One small gear drives both feed rolls of a wire feeder. The rolls are at welding potential, up to 70 V, which must not reach the motor, so your gear is also the insulation between them. 450 a year.

It sits on an 8 mm motor shaft with a 3 mm key that stands 1.2 mm above the shaft and is 16 mm long. Measured from the gear's motor side, the shaft reaches 18 mm. Each roll has 40 teeth of module 1, 10 mm wide from that same plane, and its axis is 35 mm away. Beyond the teeth the rolls are plain, 36 mm in diameter.

Torque is 2.5 Nm in steady running and 5 Nm at peak, shared by the two rolls, at 240 rpm. It runs dry amid metal dust, and it must come off for service with one hand tool.

A metal gear would need an insulating bush, so I make the whole gear of fabric laminate, which also runs dry against steel. It is turned, hobbed and tapped.

The 35 mm centre distance gives 30 teeth, 10 mm wide. At peak each mesh carries 5 / 0.015 / 2 = 167 N, about 167 / (10 × 1 × 0.36) = 46 N/mm² at the tooth root, which the fabric grade stands.

The key is the harder spot. It pushes with 5 / 0.0046 = 1.1 kN on 1.2 × 16 mm, or 57 N/mm², so the keyway runs the full 18 mm and none of the key's length is wasted. It is milled half from each end.

A hub of 24 mm, 8 long, follows the teeth and clears the plain rolls by 5 mm. It takes one M4 set screw opposite the key. With a 5 mm screw on the shaft, its head lies 3 mm below the hub's surface. Between keyway and tooth roots about 7 mm of laminate insulate.

CAD program (build123d, mm):

```python
"""Feed pinion."""

import math
from collections import namedtuple
from build123d import *

LEAD_IN = 0.5
BACKLASH = 0.1  # off the thickness of each tooth, so that the mesh has play
PITCH = {3: 0.5, 4: 0.7, 5: 0.8, 6: 1, 8: 1.25, 10: 1.5, 12: 1.75, 16: 2}
POINT, JIG_POINT = (math.tan(math.radians(90 - angle / 2)) / 2 for angle in (140, 118))  # length of a drill's point, in diameters
Servo = namedtuple("Servo", "side flange pilot pcd screw shaft shaft_l key stator brake encoder")
MOTOR_200 = Servo(60, 6, 50, 70, 4, 8, 16, 3, 44, 18, 18)
FEED_TEETH = 30
HERE = Pos(0, 0, 0)
X, Y, Z = Vector(1, 0, 0), Vector(0, 1, 0), Vector(0, 0, 1)
AXES = {"x": (Plane.YZ, X), "y": (Plane.XZ, Y), "z": (Plane.XY, Z)}
ADD = Mode.ADD
CUT = Mode.SUBTRACT


def spot(frame, *p):
    return (frame * Pos(Vector(*p))).position


def way(frame, v):
    return spot(frame, v) - frame.position


def polar(r, angle):
    return r * math.cos(math.radians(angle)), r * math.sin(math.radians(angle))


def facing(p, up, turn=0):
    """A frame at p whose z is up."""
    return Plane(Vector(p), x_dir=X if abs(up.X) < 1e-6 else Y, z_dir=up).location * Rot(0, 0, turn)


def rect(u0, u1, v0, v1, r=0):
    return [(u0, v0, r), (u1, v0, r), (u1, v1, r), (u0, v1, r)]


def outline(corners):
    """A sketch through corners (u, v) or (u, v, radius)."""
    points, turns, edges = [Vector(c[0], c[1]) for c in corners], [], []
    for k, (p, c) in enumerate(zip(points, corners)):
        if len(c) < 3 or not c[2]:
            turns.append((p, None, p))
            continue
        a, b = (points[k - 1] - p).normalized(), (points[(k + 1) % len(points)] - p).normalized()
        half = math.acos(a.dot(b)) / 2
        turns.append((p + a * (c[2] / math.tan(half)), p + (a + b).normalized() * (c[2] / math.sin(half) - c[2]), p + b * (c[2] / math.tan(half))))
    for (a, middle, b), (after, _, _) in zip(turns, turns[1:] + turns[:1]):
        if middle is not None:
            edges.append(Edge.make_three_point_arc(a, middle, b))
        if (after - b).length > 1e-6:
            edges.append(Edge.make_line(b, after))
    return Face(Wire(edges))


def sketch(axis, corners, level, at=HERE):
    """The outline square to an axis; its corners are (y, z), (x, z) or (x, y)."""
    plane, along = AXES[axis]
    return outline(corners).moved(at * Pos(along * level) * plane.location)


def prism(axis, corners, a, b, mode=ADD, at=HERE):
    extrude(sketch(axis, corners, a, at), b - a, dir=way(at, AXES[axis][1]), mode=mode)


def spun(profile, at=HERE, mode=ADD, arc=360):
    """Revolves (radius, z) corners about the frame's z."""
    revolve(sketch("y", profile, 0, at), Axis(at.position, way(at, Z)), arc, mode=mode)


Cut = namedtuple("Cut", "kind up at d depth core", defaults=(0,))


def machine(cuts):
    """Takes the faces, pockets, seats and holes off the piece that is being built."""
    for c in cuts:
        r, low = c.d / 2, -c.depth
        if c.kind in ("face", "pocket"):
            extrude(c.at, c.depth, dir=-c.up, mode=CUT)
            continue
        if c.kind == "tap":
            core, end = c.d - PITCH[c.d], low - 2 * PITCH[c.d]
            side = [(r, 0), (r, low), (core / 2, low), (core / 2, end), (0, end - POINT * core)]
        elif c.kind == "ream":
            side = [(r, 0), (r, low), (r - 0.03, low), (r - 0.03, low - 1), (0, low - 1 - POINT * (c.d - 0.2))]
        elif c.kind == "seat":
            side = [(r + LEAD_IN, 0), (r, -LEAD_IN), (r, low), (0, low)]
        elif c.kind == "sink":
            side = [(r + c.depth, 0), (r, low), (0, low)]
        elif c.kind == "spigot":
            side = [(r - LEAD_IN, 0), (c.core / 2, 0), (c.core / 2, low), (r, low), (r, -LEAD_IN)]
        else:
            side = [(r, 0), (r, low), (0, low - (c.core or POINT) * c.d * (c.kind == "hole"))]
        tool = Solid.revolve(sketch("y", side if c.kind == "spigot" else [(0, 0), *side], 0), 360, Axis.Z)
        add([tool.moved(facing(p, c.up)) for p in c.at], mode=CUT)


def teeth(count):
    """An involute wheel of module 1, 20 degrees, with a tooth on x."""
    base, root, tip = count / 2 * math.cos(math.radians(20)), count / 2 - 1.25, count / 2 + 1
    involute = lambda r: math.tan(a := math.acos(min(base / r, 1))) - a
    half = lambda r: math.degrees((math.pi / 2 - BACKLASH) / count + involute(count / 2) - involute(r))
    edges, radii = [], (root, count / 2, tip)
    for k in range(count):
        a = 360 * k / count
        rise, fall = [polar(r, a - half(r)) for r in radii], [polar(r, a + half(r)) for r in radii[::-1]]
        edges += [Edge.make_three_point_arc(*rise), Edge.make_line(rise[-1], fall[0]), Edge.make_three_point_arc(*fall), Edge.make_line(fall[-1], polar(root, a + 360 / count - half(root)))]
    return Face(Wire(edges))


Turned = namedtuple("Turned", "outer inner cuts", defaults=((),))
BREAK = 0.4


def contour(steps, side):
    """(radius, z) along the steps with their edges broken; side is 1 outside and -1 in a bore. A step (d0, d1, z) is a cone."""
    points, z0 = [], 0
    for k, step in enumerate(steps):
        r0, r1, z1 = step[0] / 2, step[-2] / 2, step[-1]
        starts = r0 and (k == 0 or side * (r0 - steps[k - 1][-2] / 2) > BREAK)
        ends = r1 and (k == len(steps) - 1 or side * (r1 - steps[k + 1][0] / 2) > BREAK)
        points += [(r0 - side * BREAK, z0), (r0, z0 + BREAK)] if starts else [(r0, z0)]
        points += [(r1, z1 - BREAK), (r1 - side * BREAK, z1)] if ends else [(r1, z1)]
        z0 = z1
    return list(dict.fromkeys(points))


def is_drilled(t):
    """A bore that is too narrow or too long for a boring bar."""
    return max(step[0] for step in t.inner) < max(13, t.outer[-1][-1] / 5)


def turned(t):
    bore = [(t.inner[0][0] / 2, z) for z in (0, t.outer[-1][-1])] if is_drilled(t) else contour(t.inner, -1)
    with BuildPart() as piece:
        spun(contour(t.outer, 1) + bore[::-1])
        machine(t.cuts)
    return piece.part


def geared(t, count, width, keyed=False):
    with BuildPart() as gear:
        add(turned(t))
        extrude(Face(Wire.make_circle(count), [teeth(count).outer_wire()]), width, dir=Z, mode=CUT)
        if keyed:
            prism("z", rect(0, KEYWAY_TO, -MOTOR_200.key / 2, MOTOR_200.key / 2), 0, t.outer[-1][-1], CUT)
    return gear.part


def pinion_blank(count, width, hub_d, hub):
    """A keyed slip fit on its motor's shaft, with a set screw in the hub."""
    return Turned([(count + 2, width), (hub_d, width + hub)], [(MOTOR_200.shaft, width + hub)], [Cut("tap", -X, [Vector(-hub_d / 2, 0, width + hub / 2)], 4, hub_d / 2 - 2)])


KEYWAY_TO = MOTOR_200.shaft / 2 + 1.4
FEED_GEAR_W = 10
FEED_PINION = pinion_blank(FEED_TEETH, FEED_GEAR_W, 24, 8)
FEED_HUB = FEED_PINION.outer[-1][-1]
FEED_KEYWAY = [Cut("pocket", up, sketch("z", rect(0, KEYWAY_TO + 1.2, -MOTOR_200.key / 2, MOTOR_200.key / 2, 1.4), z), 0, FEED_HUB / 2 + 0.5) for up, z in ((Z, FEED_HUB), (-Z, 0))]

with BuildPart() as pinion:
    add(geared(FEED_PINION, FEED_TEETH, FEED_GEAR_W))
    machine(FEED_KEYWAY)

result = pinion.part
```
